- Links the two planetary stages in a robot joint: three first-stage planets drive it, and it drives the second sun. Heights from the front face of the planets' bearings, z 0.
- Posts: three, at radius 18, 120° apart, with 4.012 mm shanks that come from behind. Their ends are spread to 4.8 mm across and must finish flush.
- Planet bearings: inner ring 6 to 7.4 mm across, to be held at z 0. The planets, 25.2 mm across, end at z 0.5; from z 0 to there they are open 8.8 mm across, in front of the bearings.
- Sun: 20 teeth of module 0.6, turned down to 12.02 mm from z 0.8 to 2.8; full teeth, 13.2 mm across, follow.
- The next carrier turns at z 3.4. Ring teeth surround all at 58.8 mm.
- Peak: 7.9 N·m, 146 N on each post if they share evenly, 175 N on the worst. Rated speed 336 rpm, in grease.
- One per joint, 1,000 a year.

A flat plate is enough, as the posts are short. I mill it from tempered 42CrMo4 flat bar, with all holes in one setting so that the planets share the load, and broach the centre to the sun's spline.

The plate is 2 mm thick, from z 0.8 to 2.8. It is a triangle whose corners are rounded 5 mm about the posts, which leaves 3 mm round each hole.

Three bosses, 7.2 mm across and 0.8 high, reach down to the bearings. They touch only the inner rings and keep the plate 0.3 mm off the planets.

The post holes are 4 mm, for a press fit. A 0.4 mm countersink in front takes the spread ends flush.

The spline carries 7.9 / 0.0057 = 1,390 N on 20 teeth, 0.6 mm high and at least 1.4 long: about 83 MPa, easy for this steel.

The part in FreeCAD (millimetres):

```python
"""Input carrier. Here z 0 is the back of the plate, 0.8 in front of the planet bearings' front face."""

import math
import FreeCAD as App
import Part
from FreeCAD import Vector

NECK_L = 20
COLLAR_L = 7.5
CAP_H = 8.5
EDGE = 0.3
SMALL_BEARING = (6, 10, 2.5, 7.4)  # MR106, clearance MC5: 0.013 to 0.02, of which a tight ring takes 0.009
MODULE, PRESSURE_ANGLE = 0.6, 20
SUN_TEETH, PLANET_TEETH, PLANET_COUNT = 20, 40, 3
TOOTH_THIN = 0.025  # off each tooth: 0.05 of backlash in a mesh of the first stage
ORBIT_R = MODULE * (SUN_TEETH + PLANET_TEETH) / 2
SPLINE_D, SPLINE_BORE = MODULE * SUN_TEETH, MODULE * (SUN_TEETH - 2)  # a sun's teeth, turned down, are its spline
INPUT_FACE = 3.5
END_GAP = 0.3
STAGE_GAP = 0.6  # before and behind the first stage
PILOT_L = 1.1
PARTITION_T = 0.3
SEALANT = 0.1
INPUT_CARRIER_T, INPUT_CARRIER_CORNER = 2, 5
POST_HEAD_D, POST_HEAD_H, POST_SHANK_D = 7.2, 0.5, 4
POST_FLARE = 0.4  # the post's end is riveted flush into a countersink, orbitally, so that its bearing seat doesn't swell
Z_HOUSING = CAP_H
Z_GEAR_HOUSING = Z_HOUSING + NECK_L + COLLAR_L
Z_PARTITION = Z_GEAR_HOUSING - PILOT_L - SEALANT - PARTITION_T
Z_INPUT_PLANET = Z_PARTITION + PARTITION_T + STAGE_GAP
Z_POST_BEARING = Z_INPUT_PLANET + POST_HEAD_H
Z_INPUT_CARRIER = Z_INPUT_PLANET + INPUT_FACE + END_GAP
INPUT_BOSS_H = Z_INPUT_CARRIER - Z_POST_BEARING - SMALL_BEARING[2]


def around(radius, count, start=0):
    return [Vector(radius * math.cos(a), radius * math.sin(a), 0) for a in (math.radians(start + 360 * k / count) for k in range(count))]


PLANET_SPOTS = around(ORBIT_R, PLANET_COUNT)
GEAR_FORMS = {  # teeth, root radius, tip radius, thinning; a broached hole is the gear that would fill it
    "spline": (SUN_TEETH, SPLINE_BORE / 2 - 0.05, SPLINE_D / 2, TOOTH_THIN)}


def flank(form, steps=2):
    """(radius, degrees from the tooth's middle) up an involute flank, which is radial under the base circle."""
    teeth, root, tip, thin = GEAR_FORMS[form]
    pressure = math.radians(PRESSURE_ANGLE)
    base = MODULE * teeth / 2 * math.cos(pressure)
    start, points = max(root, base), []
    for radius in [root] * (root < base) + [start + (tip - start) * k / steps for k in range(steps + 1)]:
        roll = math.acos(min(base / radius, 1))
        half = (math.pi / 2 - thin / MODULE) / teeth + math.tan(pressure) - pressure - math.tan(roll) + roll
        points.append((radius, math.degrees(half)))
    return points


def gear_outline(form):
    """All teeth of a form; the first points along x."""
    teeth, root, tip, _ = GEAR_FORMS[form]
    pitch, side, edges = 360 / teeth, flank(form), []
    for middle in (k * pitch for k in range(teeth)):
        rising, falling = [[around(r, 1, middle + way * half)[0] for r, half in side] for way in (-1, 1)]
        following = around(root, 1, middle + pitch - side[0][1])[0]
        edges += [
            Part.LineSegment(rising[0], rising[1]).toShape(),
            Part.Arc(*rising[1:]).toShape(),
            Part.Arc(rising[-1], around(tip, 1, middle)[0], falling[-1]).toShape(),
            Part.Arc(*falling[:0:-1]).toShape(),
            Part.LineSegment(falling[1], falling[0]).toShape(),
            Part.Arc(falling[0], around(root, 1, middle + pitch / 2)[0], following).toShape()]
    return Part.Face(Part.Wire(edges))


def countersink(radius, mouth, direction):
    """A 90 degree cone that goes in from its mouth."""
    return Part.makeCone(radius, 0, radius, mouth, direction)


UP, DOWN = Vector(0, 0, 1), Vector(0, 0, -1)
TOP, BOSS_END = Vector(0, 0, INPUT_CARRIER_T), Vector(0, 0, -INPUT_BOSS_H)

corners = around(ORBIT_R + 2 * INPUT_CARRIER_CORNER, PLANET_COUNT)
plate = Part.Face(Part.makePolygon(corners + corners[:1])).extrude(TOP)
carrier = plate.makeFillet(INPUT_CARRIER_CORNER, [e for e in plate.Edges if e.BoundBox.ZLength > INPUT_CARRIER_T / 2])

for spot in PLANET_SPOTS:
    carrier = carrier.fuse(Part.makeCylinder(POST_HEAD_D / 2, INPUT_BOSS_H, spot + BOSS_END))
carrier = carrier.removeSplitter()

for spot in PLANET_SPOTS:
    carrier = carrier.cut(Part.makeCylinder(POST_SHANK_D / 2, INPUT_BOSS_H + INPUT_CARRIER_T, spot + BOSS_END))
    carrier = carrier.cut(countersink(POST_SHANK_D / 2 + EDGE, spot + BOSS_END, UP))
    carrier = carrier.cut(countersink(POST_SHANK_D / 2 + POST_FLARE, spot + TOP, DOWN))

carrier = carrier.cut(Part.makeCylinder(SPLINE_BORE / 2, INPUT_CARRIER_T))
carrier = carrier.cut(countersink(SPLINE_BORE / 2 + EDGE, TOP, DOWN))
carrier = carrier.cut(gear_outline("spline").extrude(TOP))

result = carrier.removeSplitter()
Part.show(result)
```
